An IEC 60309 outlet, 32 A, needs a female contact for its earth pin. Sizes in mm, measured inward from the outlet's mouth.

1. Pin: 8 across. Earth must meet its pin 3 before the other contacts, whose mouths lie at 18.
2. The housing has a shoulder at 15, with a 9 hole for the pin. From there to 18 the contact has a bore of 11.2 to move in, which then flares to 13.8 at 19, where it ends.
3. An insulating plate, from 49 to 51.5, carries the contact in a hole 11.4 across with a flat 4.7 from its centre. It must take the push of the pin and stop the contact from turning.
4. Elsewhere there is room for 16 across.
5. Behind the plate a 6 mm² stranded core is connected, with a screwdriver or key from the side.
6. The contact floats slightly to find its pin.
7. 20,000 a year; 32 A.

One turned piece of free-cutting brass, nickelled, serves as socket and terminal, so no joint lies between them. Its mouth is at 15 mm, against the housing's shoulder.

Two crossed slits, 27 mm long, make four fingers. The first 4 mm of the bore is 7.7 mm across and the rest 8.1 mm, so only this land grips the pin. Each finger moves out by 0.15 mm, which strains it to about 3 × 97,000 × 1.1 × 0.15 / 25² = 77 MPa, well within brass. A groove takes a spring ring that backs the fingers. At that groove about 23 mm² remains, or 1.4 A/mm² at 32 A.

A 13 mm collar bears on the plate and passes the pin's push to it. Behind it the body is 11 mm across, with a flat that fits the plate's hole.

The core enters a 4.5 mm hole under two M4 screws. The hole lies 2 mm off the axis, away from the screws, to leave them more thread.

The part in CadQuery (millimetres):

```python
"""Earth sleeve."""

from math import radians, tan
import cadquery as cq

PLAY = 0.2
EARTH_PIN = 8
HOUSING_LONG = 49
SLEEVE_FRONT = 15  # earth makes first
SLEEVE_WALL, SLEEVE_BOTTOM, SLEEVE_END, SLIT, SLIT_LONG = 1.2, 45.5, 70, 1, 27
LAND, LAND_TIGHT, RELIEF = 4, 0.3, 0.1  # the mouth is smaller than its pin, the bore behind it larger
COLLAR, COLLAR_LONG, TERMINAL, TERMINAL_FLAT, WIRE_HOLE, WIRE_OFFSET, WIRE_DEEP, WIRE_ENTRY = 13, 3, 11, 4.5, 4.5, 2, 13, 5.2
SET_SCREW = 4
SET_SCREW_Z = (61, 66.5)
RING_FROM = 5
GROOVE_WIDE = 1.2
GROOVE_DEEP = 0.2
COLLAR_END = HOUSING_LONG - PLAY  # each sleeve floats, to find its pin

pin = EARTH_PIN

front, r, point = SLEEVE_FRONT, pin / 2 + SLEEVE_WALL, 1 / tan(radians(59))
land, bore, hole = (pin - LAND_TIGHT) / 2, (pin + RELIEF) / 2, SLEEVE_END - WIRE_DEEP

# Radius and z of the sleeve's outside, from its mouth to its terminal's end
sleeve_profile = [
    (r - 0.3, front), (r, front + 0.3), (r, COLLAR_END - COLLAR_LONG), (COLLAR / 2, COLLAR_END - COLLAR_LONG),
    (COLLAR / 2, COLLAR_END), (TERMINAL / 2, COLLAR_END), (TERMINAL / 2, SLEEVE_END - 0.5), (TERMINAL / 2 - 0.5, SLEEVE_END),
]
sleeve = (
    cq.Workplane("XZ")
    .polyline([
        (pin / 2 + 0.4, front), *sleeve_profile, (0, SLEEVE_END), (0, SLEEVE_BOTTOM + land * point),
        (land, SLEEVE_BOTTOM), (bore, SLEEVE_BOTTOM), (bore, front + LAND + 1), (land, front + LAND),
        (land, front + pin / 2 + 0.4 - land),
    ])
    .close()
    .revolve(360, (0, 0), (0, 1))
)

groove = (
    cq.Workplane("XY", origin=(0, 0, front + RING_FROM))
    .circle(r + 1)
    .circle(r - GROOVE_DEEP)
    .extrude(GROOVE_WIDE)
)
sleeve = sleeve.cut(groove)

slit = cq.Workplane("XY", origin=(0, 0, front)).box(SLIT, COLLAR, SLIT_LONG, centered=(True, True, False))
for angle in (0, 90):
    sleeve = sleeve.cut(slit.rotate((0, 0, 0), (0, 0, 1), angle))

flat = cq.Workplane("XY", origin=(TERMINAL_FLAT, 0, COLLAR_END)).box(
    COLLAR - TERMINAL_FLAT, COLLAR, SLEEVE_END - COLLAR_END, centered=(False, True, False)
)
sleeve = sleeve.cut(flat)

# Wire hole, with its drill point and countersunk entry
wire_hole = (
    cq.Workplane("XZ", origin=(-WIRE_OFFSET, 0, 0))
    .polyline([
        (0, SLEEVE_END), (WIRE_ENTRY / 2, SLEEVE_END), (WIRE_HOLE / 2, SLEEVE_END - (WIRE_ENTRY - WIRE_HOLE) / 2),
        (WIRE_HOLE / 2, hole), (0, hole - WIRE_HOLE / 2 * point),
    ])
    .close()
    .revolve(360, (0, 0), (0, 1))
)
sleeve = sleeve.cut(wire_hole)

set_screws = (
    cq.Workplane("YZ", origin=(-WIRE_OFFSET, 0, 0))
    .pushPoints([(0, z) for z in SET_SCREW_Z])
    .circle(SET_SCREW / 2)
    .extrude(COLLAR)
)
sleeve = sleeve.cut(set_screws)

result = sleeve
```
